- Joins the magnet ring of a flat outer-rotor motor to its shaft, in a hip drive.
- Datum: top edge of the magnet ring, on the motor's axis; up is positive.
- Ring: 47 mm outside, 45 mm bore. Its magnets, inside that bore, end at −1.5 mm.
- Shaft: hardened, with a straight-knurled head, 3.5 mm before knurling and about 3.8 mm over the knurl, from −1.7 to +1.1 mm. The shoulder below it is 4 mm across, and a 5.8 mm preload washer lies there.
- Stator windings reach up to −0.6 mm, between radii of 11.7 and 19.3 mm.
- The case wall is at +2.7 mm, and gives when someone leans on it.
- 0.32 N m peak at up to 4,000 rpm. About 0.7 N m of shock if the drive is swung against its stop.
- Any slip on the shaft upsets the motor's control.
- Needed: 1,000 a year.

Only 1.1 mm of shaft stands above the ring, and the case wall needs all the distance it can get. So the bell is a flat disc 1.1 mm thick, flush with the shaft's end. It is turned from aluminium 6061, with the ring's seat and the bore cut in one clamping so that they run true to each other.

A spigot 1.2 mm deep centres the ring in its 45 mm bore and stops 0.3 mm above the magnets. The ring is bonded to it. The disc's underside clears the windings by 0.6 mm.

A 1.1 mm disc would give the knurl too little grip. A hub reaches down to the shaft's shoulder and makes the bore 2.8 mm long. The hardened knurl cuts into the softer aluminium there and should hold about 3 N m, four times the shock; that wants a test. The hub's end also presses on the preload washer. Six 8 mm holes are milled through the disc and take out about 0.9 g.

The part in CadQuery (millimetres):

```python
"""Rotor bell. The brief's datum, the magnet ring's top edge, lies at z = 14.3; up is +z."""

import cadquery as cq

TUBE_TOP = 11.6
ROTOR_FLANGE = (9.2, 0.6)
ROTOR_D = 47
ROTOR_BORE = 45
BELL = (14.3, 15.4)
SHAFT_HEAD = 3.5
PRELOAD_HIGH = 0.4

BELL_HUB = TUBE_TOP + ROTOR_FLANGE[1] + PRELOAD_HIGH


def bell_profile():
    bore, spigot, rim = SHAFT_HEAD / 2, ROTOR_BORE / 2 - 0.02, ROTOR_BORE / 2 - 1.5
    return [
        (bore, BELL[1]),
        (bore, BELL_HUB),
        (3.5, BELL_HUB),
        (4, BELL_HUB + 0.5),
        (4, BELL[0]),
        (rim, BELL[0]),
        (rim, BELL[0] - 1.2),
        (spigot - 0.3, BELL[0] - 1.2),
        (spigot, BELL[0] - 0.9),
        (spigot, BELL[0]),
        (ROTOR_D / 2, BELL[0]),
        (ROTOR_D / 2, BELL[1] - 0.4),
        (ROTOR_D / 2 - 0.4, BELL[1]),
    ]


BELL_HOLE_D = 8

bell = cq.Workplane("XZ").polyline(bell_profile()).close().revolve(360, (0, 0), (0, 1))
holes = (
    cq.Workplane("XY")
    .polarArray(12, 0, 360, 6)
    .circle(BELL_HOLE_D / 2)
    .extrude(20)
)

result = bell.cut(holes)
```
